A mower's nose rides on one wide caster roller, made as two identical halves that are joined for good at the middle plane. Design the half; measure from that plane and the roller's axis.
- Fixed steel axle, 8 mm across, 48 mm above the ground. The roller turns on it directly.
- Fork legs: inner faces at least 52.5 mm from the middle plane.
- The fork's crown passes 50 mm above the axis. Gussets fill its corners with the legs, down to 26 mm above the axis at the legs.
- Load on the whole roller: 55 N upward and 55 N rearward, at up to 90 rpm.
- It must swivel easily on paving, yet not sink into soft lawn.
- The halves must find each other without a jig.
- Soil, water, no grease. 40,000 halves a year.

Paving and soft lawn ask for opposite shapes. A narrow band swivels easily; a wide barrel doesn't sink. So the half has a raised band of 48 mm radius, about 12 mm wide, and beside it a barrel that falls from 40 mm to 21 mm. On paving only the band touches. In soft ground the barrel begins to carry after 8 mm.

I mould it in PA6, which runs on steel without grease. The bore is 8.3 mm over the last 9 mm and wider further in, so the roller bears at its two ends. The load of 78 N makes 78 / (2 × 9 × 8) = 0.5 MPa there.

The shell is about 2.5 mm thick, with four webs to the hub. At 40 mm radius one post has a dowel and the opposite one a socket, so a half turned over fits its twin. The rims are welded by ultrasound. Two flat rims would have nothing to start the melt, so each has a pointed bead 0.6 mm high along the semicircle on the dowel's side, which meets the flat semicircle of the twin. The halves are welded dry, soon after moulding, because damp PA6 foams in the joint. The half is 51 mm long, which leaves 1.5 mm to each leg. Water needs that room: soaked PA6 grows by about 2.5%. A half of 52 mm, with 0.5 mm to the leg, would grow by 52 × 0.025 = 1.3 mm, and the wet roller would jam in the fork by 0.8 mm a side. At 51 mm it is 51 × 1.025 = 52.3 mm long when soaked, and still clears by 0.2 mm.

The model, in CadQuery:

```python
"""Roller half."""

from math import radians, tan
import cadquery as cq

ROLLER_R = 48
ROLLER_HALF = 51  # 52.3 when soaked; the fork's legs stand at 52.5


def turned(profile):
    """A profile of (radius, z) revolved about the upright through the origin."""
    return cq.Workplane("XZ").polyline(profile).close().revolve(360, (0, 0, 0), (0, 1, 0))


def peg(at, d, z0, z1, draft=0.6):
    """A round boss or core pin, d across at z0."""
    height = abs(z1 - z0)
    up = cq.Vector(0, 0, 1 if z1 > z0 else -1)
    cone = cq.Solid.makeCone(d / 2, d / 2 - height * tan(radians(draft)), height, cq.Vector(*at, z0), up)
    return cq.Workplane(obj=cone)


outside = [(ROLLER_R, 0), (ROLLER_R - 0.8, 12), (ROLLER_R - 3, 15), (40, 17.5), (36, 28), (29, 41), (21, ROLLER_HALF - 2), (8, ROLLER_HALF - 1), (7.8, ROLLER_HALF)]
inside = [(ROLLER_R - 2.6, 0), (ROLLER_R - 3.3, 11), (38, 15.5), (33.6, 27), (26.8, 39.6), (19.8, ROLLER_HALF - 4.4), (7.2, ROLLER_HALF - 3.6), (6.4, 0)]
section = (
    cq.Sketch()
    .polygon([*outside, (4.15, ROLLER_HALF), (4.15, ROLLER_HALF - 9), (4.6, 0), *inside[::-1], outside[0]])
    .vertices(cq.selectors.BoxSelector((19, 10, -1), (ROLLER_R + 1, ROLLER_HALF - 1.5, 1)))
    .fillet(3)
)
half = cq.Workplane("XZ").placeSketch(section).revolve(360, (0, 0, 0), (0, 1, 0))

web = turned([(6, 0), (ROLLER_R - 1.5, 0), (ROLLER_R - 2.3, 11.5), (39, 16.5), (34.8, 27.5), (27.9, 40.3), (20.4, ROLLER_HALF - 3.3), (6, ROLLER_HALF - 2.5)])
root = 2.3 / 2
tip = root - (ROLLER_HALF - 0.5) * tan(radians(0.52))
rib = (
    cq.Workplane("XZ")
    .polyline([(-tip, 0.5), (tip, 0.5), (root, ROLLER_HALF), (-root, ROLLER_HALF)])
    .close()
    .extrude(60, both=True)
)
for angle in (0, 90):
    half = half.union(rib.rotate((0, 0, 0), (0, 0, 1), angle).intersect(web))

for y in (-40, 40):
    half = half.union(peg((0, y), 5.2, 0, 24, -0.52).intersect(web))
half = half.union(peg((0, 40), 2.9, 0, -3, 1))
half = half.cut(peg((0, -40), 3.1, 0, 9, 0.52))  # the other half's dowel

rim = ROLLER_R - 1.3  # the middle of the rim's width
bead = turned([(rim - 0.7, 0.6), (rim, -0.6), (rim + 0.7, 0.6)])  # starts the weld; it stands 0.6 mm out of the rim
dowel_side = cq.Workplane("XY", origin=(0, 0.3, 0)).box(100, 49.7, 2, centered=(True, False, True))
half = half.union(bead.intersect(dowel_side))  # on the dowel's side only

result = half
```
